A motor-driven shaft turns a 2.3 m brush on a solar cleaning robot. This piece joins the shaft to the brush's tube. It must pass torque but no bending, since the tube sags and its end tilts by about 0.2°.

Positions from the tube's end, positive into the tube:

- Tube: aluminium, 40 mm outside, 37 mm bore, with a 5 mm cross-pin hole at 14.
- Shaft: stainless, 19.96 mm, ending at −3, with a 6 mm cross hole at −8.5 for a screw with a 6 mm shoulder, 40 mm long.
- Bearing cap: face at −29.
- To be removed, the brush first slides 12 mm toward the cap, along the shaft.
- Brush sleeves with a 40.2 mm bore are pushed on over this end.
- Torque 7 N m at peak, 200 rpm.
- Dust and rain, no grease; 200 a year.

A long close fit on the shaft would force the tube's tilt into the bearings. So the bore touches the shaft over only 11 mm, at 20.3 mm diameter. That play allows about 1.8° of tilt with the drive screw out. With it in, the screw's 0.6 mm of play across the 39.8 mm collar allows about 0.9°, still four times the tube's 0.2°. Beyond this land the bore opens to 22 mm, and the shaft can run deeper as the brush slides off.

Acetal runs dry against stainless steel. The plug is turned from rod and then cross-drilled.

A 37.1 mm spigot, 28 mm long, is pressed into the tube and pinned through a 5 mm hole. Outside the tube, a collar 15 mm long leaves 14 mm for the slide. At 39.8 mm it lets the brush sleeves pass.

The drive screw goes through a loose 6.6 mm hole. At 7 N m it bears on each wall with about 230 N over 6 × 9.7 mm, a mean of 4 MPa.

The part in FreeCAD (millimetres):

```python
"""Drive plug. The driven end of the lower brush, pressed into its core."""

import FreeCAD as App
import Part
from FreeCAD import Vector

AXLE_D = 20
SLIP = 0.1  # the spigot is this much over the tube's bore, and the collar twice this under the tube's outside
BREAK = 0.5  # lead-in chamfer
CLEAR = {3: 3.4, 4: 4.5, 5: 5.5, 6: 6.6, 8: 9, 10: 10.5}  # clearance holes
PIN_D = 5
CORE_D, CORE_WALL, CORE_PIN = 40, 1.5, 14
PLUG_L = 28
DRIVE_COLLAR = 15
DRIVE_LAND = 11
DRIVE_PLAY = 0.3
DRIVE_RELIEF = 22
DRIVE_SCREW_AT = -8.5
DRIVE_SCREW = (6, CORE_D, (10, 4.5, 3), (5, 9.5), (3.9, 2))  # shoulder, its length, head with socket, thread, neck


def turned(outside, bore=None, edge=BREAK):
    """Half section of a turned piece. Outside and bore are lists of z, diameter, z, diameter, ... z.
    Free corners are chamfered, and the step up to a bearing's seat is a short cone."""
    def chain(steps):
        return [Vector(steps[i] / 2, 0, steps[k]) for i in range(1, len(steps), 2) for k in (i - 1, i + 1)]
    loop = chain(outside) + chain(bore or [outside[0], 0, outside[-1]])[::-1]
    points = []
    for before, p, after in zip(loop[-1:] + loop, loop, loop[1:] + loop):
        for near, far in ((before, after), (after, before)):
            if 0 < near.x - p.x < 0.1:
                p = p + (far - p).normalize()
        free = p.x > 0 and (p - before).cross(after - p).y < 0 and min((p - before).Length, (after - p).Length) > 1.9 * edge
        points += [p + (q - p).normalize() * edge for q in (before, after)] if free else [p]
    return Part.Face(Part.makePolygon(points + points[:1]))


def cross_holes(d, *heights):
    length = 3 * AXLE_D
    return [Part.makeCylinder(d / 2, length, Vector(-length / 2, 0, z), Vector(1, 0, 0)) for z in heights]


section = turned([-DRIVE_COLLAR, CORE_D - 2 * SLIP, 0, CORE_D - 2 * CORE_WALL + SLIP, PLUG_L],
                 [-DRIVE_COLLAR, AXLE_D + DRIVE_PLAY, DRIVE_LAND - DRIVE_COLLAR, DRIVE_RELIEF, PLUG_L])
plug = section.revolve(Vector(0, 0, 0), Vector(0, 0, 1), 360)
plug = plug.cut(cross_holes(PIN_D, CORE_PIN))
plug = plug.cut(cross_holes(CLEAR[DRIVE_SCREW[0]], DRIVE_SCREW_AT))

result = plug
Part.show(result)
```
